The operator's screen hangs on a swinging arm with an upright pivot at each end. I need the arm's half of that pivot, one design for both.

The pivot axis is the datum and z = 0 the face on the arm, an 80 mm square steel tube. A bronze bush, 51.06 mm outside and 50 long, is pressed in from above; its flange is 60 across and lies on top. A fixed pin of 44.9 mm turns in it. At the machine's end a 60 mm ring, screwed to the pin's foot inside the tube, carries the hub from below. Two 8 mm dowels hang from the pin's head, opposite each other on a 36 mm radius, and reach down to z = 45. They must stop the arm 40° each way. A brass-tipped M8 screw, 20 long, has to press on the pin from the side, through a 9 mm hole in the bush at mid-height, to hold the arm where it is left.

Worst load: 330 N m of tilt with someone leaning on the tray, and 50 N m against the stops. 400 a year.

The hub is a block of S235, because it is welded to a steel tube. It measures 90 x 90 x 50 mm: as high as the bush is long, and 5 mm wider than the tube on each side, which leaves a ledge for the weld.

The 51 mm bore grips the bush by 0.06 mm and has a 0.5 mm lead-in for pressing. Under 330 N m its edge pressure is 6 x 330,000 / (51 x 50²) = 16 MPa.

The stops are milled into the top as two arcs on the 36 mm radius, 8.4 wide and 6 deep, so the dowels clear the floor by 1 mm. Each spans 39.7° either way; the 0.2 mm of play makes up the 40. Their inner edge, at 31.8 mm, misses the bush's flange. At 50 N m each dowel pushes with about 700 N.

An M8 thread enters from one flat at mid-height. The wall there is 19.5 mm, so the friction screw is held over most of its length.

The model, in CadQuery:

```python
"""Pivot hub."""

import math
import cadquery as cq

LEAD_IN = 0.5
PIVOT_SWING = 40
HUB = 90
HUB_H = 50
BUSH_D = 51
STOP_R = 36
STOP_DOWEL = 8
STOP_PLAY = 0.2


def polar(r, angle):
    return r * math.cos(math.radians(angle)), r * math.sin(math.radians(angle))


swing = PIVOT_SWING - math.degrees(STOP_PLAY / STOP_R)

hub = (
    cq.Workplane("XY")
    .box(HUB, HUB, HUB_H, centered=(True, True, False))
    .edges("|Z")
    .fillet(10)
    .faces(">Z")
    .workplane()
    .hole(BUSH_D)
    .faces(">Z")
    .edges(cq.selectors.RadiusNthSelector(-1))
    .chamfer(LEAD_IN)
)
hub = hub.cut(cq.Workplane("XZ", origin=(0, HUB / 2, HUB_H / 2)).circle(8 / 2).extrude(HUB / 2))

# the stop dowels' tracks
half = STOP_DOWEL / 2 + STOP_PLAY
inner, outer = STOP_R - half, STOP_R + half
end_x, end_y = polar(STOP_R, swing)
cap_x, cap_y = polar(half, swing + 90)
track = (
    cq.Workplane("XY", origin=(0, 0, HUB_H))
    .moveTo(*polar(outer, -swing))
    .threePointArc((outer, 0), polar(outer, swing))
    .threePointArc((end_x + cap_x, end_y + cap_y), polar(inner, swing))
    .threePointArc((inner, 0), polar(inner, -swing))
    .threePointArc((end_x + cap_x, -end_y - cap_y), polar(outer, -swing))
    .close()
    .extrude(-6)
)
hub = hub.cut(track).cut(track.rotate((0, 0, 0), (0, 0, 1), 180))

result = hub
```
